- Front wall of the lifting carriage on a driverless pallet truck. It faces the truck's body and is seen above it when the forks are up.
- Datum: truck centreline, floor, and the heel's load-side face; forks raised. The carriage sinks 120 mm from here.
- The body ends 100 mm ahead of the heel face. Its shoulders are 735 mm high and its crown, 464 mm wide where it leaves them, is 805 mm high. The lift cylinder's foot, 104 mm wide on the centreline and 280 to 305 mm above the floor, stands 3 mm further back.
- Ribs and a lid, 78 mm deep, join this wall to the 8 mm heel plate behind it, which is 596 mm wide.
- Two guide plates, 106.5 to 126.5 mm off centre, stand on its front. They bring in the tilting moment of the load and the ram's lift, up to 29.6 kN, and ribs behind take both on.
- A 25 mm thick lever arm swings through it on the centreline, from below up to about 46 mm above an axle at 216 mm.
- That axle lies 46 mm ahead of the heel face. Two pairs of cranks hang from it behind this wall, each pair 30 mm wide and centred 205 mm off centre. As the carriage sinks they swing forward, to 39.3 mm ahead of the axle and about 41 mm below it.
- A cable passes 66 mm left of centre at 612 mm, in a grommet for a 40 mm hole.
- 500 a year.

Ribs stand behind the guide plates, so this wall is a skin and a tie, not a beam. 6 mm S235 is enough. I laser cut it and bend one flange back on each side.

Its front face stands 92 mm ahead of the heel face, which leaves 8 mm to the body and 5 mm to the cylinder's foot. The outline repeats the body's: 800 mm wide with bevelled shoulders at 850 mm, then a 476 mm crown to 918 mm. Lowered by 120 mm, both tops sit 5 to 7 mm below the body's own, and the crown stands about 6 mm past the body's on each side.

The flanges are 92 mm deep, stiffen the wide wings and close the gap as far as the heel face. Above 690 mm they slope away to the shoulders. Below 240 mm the plate narrows to the heel's 596 mm.

The lever's slot is 33 mm wide, 4 mm clear each side, and ends 52 mm above the axle. The cable hole is 40 mm.

The cranks would come too close to a plain wall. Its back is 40 mm ahead of the axle and they reach 39.3 mm, which would leave 0.7 mm, and welded parts can be a millimetre out. So each pair has a slot, 40 mm wide and centred 205 mm off centre, from the bottom edge up to 200 mm. That is 5 mm clear each side; above the slots the cranks stay over 3 mm clear.

The model, in FreeCAD:

```python
"""Carriage plate. y starts at its front face, 92 mm ahead of the heel's load-side face, and runs toward the load; x is from the centreline, z from the floor."""

import math

import FreeCAD as App
import Part
from FreeCAD import Vector

FORK_TOP = 205
FORK_H = 60
BEND_R = 9
FORK_Z = FORK_TOP - FORK_H
PLATE_Y, PLATE_T, PLATE_HALF, PLATE_WAIST, PLATE_SHOULDER, PLATE_CROWN, PLATE_CROWN_HALF = -92, 6, 400, 240, 850, 918, 238
HEEL_HALF = 298
HEEL_TOP = 690
LOOP_X = -66
LOOP_HOLE_Z = 612
LOOP_HOLE = 40
SHAFT_Z = 216
LEVER_WAY = 33
FORK_X = 205
CRANK_WAY, CRANK_WAY_TOP = 40, 200


def both_sides(*half):
    """A symmetric outline from the corners of its right half."""
    return [*half, *[(-c[0], *c[1:]) for c in reversed(half)]]


def outline(*corners):
    """A polygon face in XY; a corner is (x, y) or (x, y, radius)."""
    points = [Vector(c[0], c[1], 0) for c in corners]
    starts, ends, arcs = [], [], []
    for i, corner in enumerate(corners):
        point = points[i]
        if len(corner) < 3:
            starts.append(point)
            ends.append(point)
            arcs.append(None)
            continue
        radius = corner[2]
        back = (points[i - 1] - point).normalize()
        ahead = (points[(i + 1) % len(points)] - point).normalize()
        half_angle = back.getAngle(ahead) / 2
        reach = radius / math.tan(half_angle)
        middle = point + (back + ahead).normalize() * (radius / math.sin(half_angle) - radius)
        starts.append(point + back * reach)
        ends.append(point + ahead * reach)
        arcs.append(Part.Arc(starts[i], middle, ends[i]).toShape())
    edges = []
    for i, arc in enumerate(arcs):
        if arc:
            edges.append(arc)
        edges.append(Part.LineSegment(ends[i], starts[(i + 1) % len(starts)]).toShape())
    return Part.Face(Part.Wire(edges))


def sheet(*corners):
    """Flat sheet of the plate's thickness, from its outline in x and z."""
    face = outline(*corners)
    face.rotate(Vector(0, 0, 0), Vector(1, 0, 0), 90)
    return face.extrude(Vector(0, PLATE_T, 0))


def way(x, width, top):
    """Cutter for a way that is open at the plate's lower edge."""
    return sheet((x - width / 2, FORK_Z - 10), (x + width / 2, FORK_Z - 10),
                 (x + width / 2, top, 6), (x - width / 2, top, 6))


flat, bend_end, bevel = PLATE_HALF - PLATE_T - BEND_R, PLATE_T + BEND_R, 26

section = outline(*both_sides((PLATE_HALF, 0, BEND_R + PLATE_T), (PLATE_HALF, -PLATE_Y),
                              (PLATE_HALF - PLATE_T, -PLATE_Y), (PLATE_HALF - PLATE_T, PLATE_T, BEND_R)))
section.translate(Vector(0, 0, PLATE_WAIST))
channel = section.extrude(Vector(0, 0, PLATE_SHOULDER - bevel - PLATE_WAIST))

# the side flanges slope up to the shoulders
slope = Part.Face(Part.makePolygon([
    Vector(-PLATE_HALF, bend_end, PLATE_SHOULDER - bevel),
    Vector(-PLATE_HALF, -PLATE_Y, HEEL_TOP),
    Vector(-PLATE_HALF, -PLATE_Y, PLATE_SHOULDER - bevel),
    Vector(-PLATE_HALF, bend_end, PLATE_SHOULDER - bevel),
]))
channel = channel.cut(slope.extrude(Vector(2 * PLATE_HALF, 0, 0)))

plate = sheet(*both_sides((HEEL_HALF, FORK_Z, 6), (HEEL_HALF, PLATE_WAIST, 10), (flat, PLATE_WAIST),
                          (flat, PLATE_SHOULDER - bevel), (flat - 18, PLATE_SHOULDER, 16), (PLATE_CROWN_HALF, PLATE_SHOULDER, 6),
                          (PLATE_CROWN_HALF, PLATE_CROWN - bevel, 16), (PLATE_CROWN_HALF - bevel, PLATE_CROWN, 16)))
body = channel.fuse(plate).removeSplitter()

cutters = [
    way(0, LEVER_WAY, SHAFT_Z + 52),  # way of the lever arm
    way(-FORK_X, CRANK_WAY, CRANK_WAY_TOP),  # way of the cranks, with the carriage down
    way(FORK_X, CRANK_WAY, CRANK_WAY_TOP),
    Part.makeCylinder(LOOP_HOLE / 2, PLATE_T, Vector(LOOP_X, 0, LOOP_HOLE_Z), Vector(0, 1, 0)),
]
for cutter in cutters:
    body = body.cut(cutter)

result = body.removeSplitter()
Part.show(result)
```
